A spraying drone of 36 kg, tank full, stands on two of these, one on each side. Make 400 a year.

The datum is on the floor under the drone's centre, x outward, y fore and aft, z up.

- Two brackets under the body hold its ends. Their bores lie along y at x 110, z 346, from y ±76 to ±112. A 5 mm pin crosses each along x at y ±94.
- A crossbar that carries the tank is welded in between its legs, with its axis at x 190, z 182.
- The skids must stand at least 480 mm apart and touch the ground over at least 400 mm.
- Touchdown at 0.3 m/s must leave no set. Surviving 1 m/s is wanted too.
- It meets mud, spray chemicals and washing water, which must not stay inside.

One bent tube gives two legs and a skid without a joint at the ground. The bracket and crossbar positions set the splay: 80 mm outward over 164 mm of height is 26°. The skids then stand 550 mm apart, with about 447 mm of straight tube on the ground.

I use 16 x 2 mm tube in 6061, which is light and welds. All four bends have a 32 mm radius, so one bending tool serves. The outer fibre stretches by about 8 / 32 = 25 %, too much for hardened tube. It is therefore bent soft, and heat-treated to T6 after the crossbar is welded in.

Touchdown at 0.3 m/s brings 1.6 J to the pair, against an estimated elastic limit of 7 J. At 1 m/s it is 18 J and the loops bend: that wish is not met, since it would take about 2.6 times the metal. A 3 mm hole under the skid's middle drains the tube, and 5 mm holes take the bracket pins.

The model, in CadQuery:

```python
"""Landing loop. In its own plane, which leans 26° inward: x along the skid, y up the legs.

The origin is the middle of the skid's axis, at x 275, y 0, z 8 from the brief's datum.
"""

import math
import cadquery as cq

LEG_D, LEG_WALL = 16, 2  # elastic to 7 J, a touchdown of 0.6 m/s with a full tank; the flight controller is set to land at 0.3
LEG_BEND_R = 32
SKID_Y = 269
LEG_SPLAY = 26
LEG_RAKE = 19.5
LEG_TOP_Z = 346
LEG_END_Y = 76
LOOP_H = (LEG_TOP_Z - LEG_D / 2) / math.cos(math.radians(LEG_SPLAY))  # in the loop's plane
DRAIN_D = 3
SOCKET_L = 36
LEG_PIN_D = 5
SOCKET_Y = LEG_END_Y + SOCKET_L / 2


def polar(r, degrees, across=0):
    """The point r out along that bearing, and so far to its left."""
    c, s = math.cos(math.radians(degrees)), math.sin(math.radians(degrees))
    return (r * c - across * s, r * s + across * c)


def both_sides(half):
    """A list of (x, ...) and its mirror image, in one run."""
    return [*half, *[(-x, *rest) for x, *rest in reversed(half) if x]]


LEG_TOP_Y = SKID_Y - LOOP_H * math.tan(math.radians(LEG_RAKE))
LEG_PIN_WAY = (0, *polar(1, 90 + LEG_SPLAY))  # level, once the loop stands at its splay

path = cq.Wire.makePolygon(
    [cq.Vector(x, y, 0) for x, y in both_sides([(LEG_END_Y, LOOP_H), (LEG_TOP_Y, LOOP_H), (SKID_Y, 0)])]
).fillet(LEG_BEND_R)

loop = (
    cq.Workplane("YZ", origin=(LEG_END_Y, LOOP_H, 0))
    .circle(LEG_D / 2)
    .circle(LEG_D / 2 - LEG_WALL)
    .sweep(path)
)

drain = cq.Workplane("XZ").circle(DRAIN_D / 2).extrude(LEG_D)

leg_pins = (
    cq.Workplane(cq.Plane(origin=(0, LOOP_H, 0), xDir=(1, 0, 0), normal=LEG_PIN_WAY))
    .pushPoints([(SOCKET_Y, 0), (-SOCKET_Y, 0)])
    .circle(LEG_PIN_D / 2)
    .extrude(LEG_D / 2 + 1, both=True)
)

result = loop.cut(drain).cut(leg_pins)
```
